Each of the gripper's two stations clamps one 38.5 kg pack, and this frame holds the station together under the main beam. Both stations take the same frame: 200 a year.

Origin: the centre of the station; x is the clamping direction. All positions are x, y.

- Above, the beam's flanges: M8 at ±124, ±118.
- Below, two guide rails, 280 long, centred on -115, ±145: five M6 each at 60 pitch.
- Below, two blocks for the fixed plate at 162, ±145: four M6 each, 50 x 35.
- Above, a sheet stand: M4 at 234, -82 and 234, 8.

The clamp pulls with 990 N, and the pack pushes back 223 mm lower, so the frame is bent by 221 N m. The rails need a flat seat. The gripper's weight comes off the payload, so keep it light.

The rails set the main demand: a flat, thick seat with threads in it. A single plate of 6061-T6 gives that, laser-cut, milled underneath and tapped. Rolled plate can bow by some tenths of a millimetre over the rails' length, which is more than they bear, so it is cut from thicker stock and its underside is then milled flat, down to 20 mm, for rails and blocks together. A welded frame would be lighter still, but it would need the same milling, and the welding before it.

The outline is 545 x 350. It runs from 40 mm beyond the rails' outer ends to just past the stand's screws, and leaves 30 mm outside each row of rail screws.

Two windows, 105 and 170 long and 200 wide, take out 3 kg and leave about 7.3. Beside them remain two strips, each 75 wide, directly over the rails. With a screw hole in each, 221 N m bends them to about 24 MPa.

The M6 and M8 threads go right through, which is quick to tap and drains. Only the M4 threads are blind, 8 deep. Window and outer corners have a radius of 12.

The model, in OpenSCAD:

```openscad
// Station frame.

$fn = 96;
eps = 0.01;

PITCH = 0.7; // M4

function corners(dx, dy, about = [0, 0]) =
    [for (c = [[1, 1], [-1, 1], [-1, -1], [1, -1]]) about + [c[0] * dx / 2, c[1] * dy / 2]];

STATIONS = [-275, 275];
FRAME_X = [-295, 250];
FRAME_W = 350;
FRAME_T = 20;
FRAME_R = 12;
FRAME_WINDOWS = [[-265, -160], [-85, 85]];
FRAME_WINDOW_W = 200;
BEAM_HOLES = corners(248, 236);
RAIL_GAUGE = 290;
RAIL_X = -115;
RAIL_PITCH = 60;
RAIL_ROW = [for (k = [0:4]) RAIL_PITCH * (k - 2)];
RAIL_HOLES = [for (s = [1, -1], x = RAIL_ROW) [RAIL_X + x, s * RAIL_GAUGE / 2]];
CARRIAGE_HOLES = [50, 35];
FIXED_X = 217;
GUSSET_MID = 55;
SPACER_HOLES = [
    for (s = [1, -1])
        each corners(CARRIAGE_HOLES[0], CARRIAGE_HOLES[1], [FIXED_X - GUSSET_MID, s * RAIL_GAUGE / 2])
];
BOX_AT = [70, -312];
STAND_HOLES = [for (s = [1, -1]) [234, BOX_AT[1] + s * 45]];
FRAME_STAND_THREAD = 8;
FRAME_STAND_HOLES = [for (p = STAND_HOLES) [p[0], p[1] - STATIONS[0]]];

module holes(d, at) {
    for (p = at)
        translate(p)
            circle(d = d);
}

// A blind thread; its core hole goes two pitches further.
module tapped(d, pitch, face, to, at) {
    past = to - 2 * pitch;
    for (p = at)
        translate(p) {
            translate([0, 0, to])
                cylinder(d = d, h = face - to + eps);
            translate([0, 0, past])
                cylinder(d = d - pitch, h = to - past + eps);
        }
}

// A rectangle whose corners all have one radius.
module panel(x, width, radius) {
    translate([(x[0] + x[1]) / 2, 0])
        offset(r = radius)
            square([x[1] - x[0] - 2 * radius, width - 2 * radius], center = true);
}

difference() {
    linear_extrude(height = FRAME_T)
        difference() {
            panel(FRAME_X, FRAME_W, FRAME_R);
            for (w = FRAME_WINDOWS)
                panel(w, FRAME_WINDOW_W, FRAME_R);
            holes(6, concat(RAIL_HOLES, SPACER_HOLES));
            holes(8, BEAM_HOLES);
        }
    tapped(4, PITCH, FRAME_T, FRAME_T - FRAME_STAND_THREAD, FRAME_STAND_HOLES);
}
```
